- Connects the rod of a short hydraulic cylinder to the tilting fork frame of a forklift.
- The rod's eye is 40 mm wide with a 22.1 mm bore and must turn freely by a few degrees.
- Two lugs on the frame, each 15 mm thick with a 22 mm bore, stand 42 mm apart inside. The pin must not turn or work loose in them.
- Force across the pin: 27 kN with the rated load; 51 kN if the forks are blocked at full oil pressure.
- Fitted on the bench, from one side; it must be removable.
- Number needed: 300 a year.

Blocked forks are the case that counts. Half of 51 kN acts with a lever of 18.5 mm from the lug's middle to the middle of the eye's nearer half, which makes about 470 Nm. In a 22 mm pin that is about 450 MPa. Structural steel would yield, so I turn it from 42CrMo4.

The shank is 22.04 mm, slightly over the lugs' bores. It is pressed in and stays still, while the eye, with its 22.1 mm bore, turns on it. Wear then falls on pin and eye, not on the welded lugs.

A head of 28 x 3 mm stops it on one side. On the other, a groove of 21 mm diameter and 1.3 mm width takes a standard circlip, just beyond the lug. The groove lies outside the loaded length, so it costs no strength. In all the pin is 78.5 mm long. The chamfers are only 0.3 mm, because the collar behind the groove is just 1.8 mm wide.

The model, in CadQuery:

```python
"""Tilt pin."""

import cadquery as cq

SIDE_PLATE = 15
lead = 0.3

# tight in the lugs; groove for a circlip DIN 471
result = (
    cq.Workplane("XY")
    .circle(28 / 2).extrude(3)
    .faces(">Z").workplane().circle(22.04 / 2).extrude(42 + 2 * SIDE_PLATE + 0.4)
    .faces(">Z").workplane().circle(21 / 2).extrude(1.3)
    .faces(">Z").workplane().circle(22.04 / 2).extrude(1.8)
    .faces("<Z or >Z").edges().chamfer(lead)
)
```
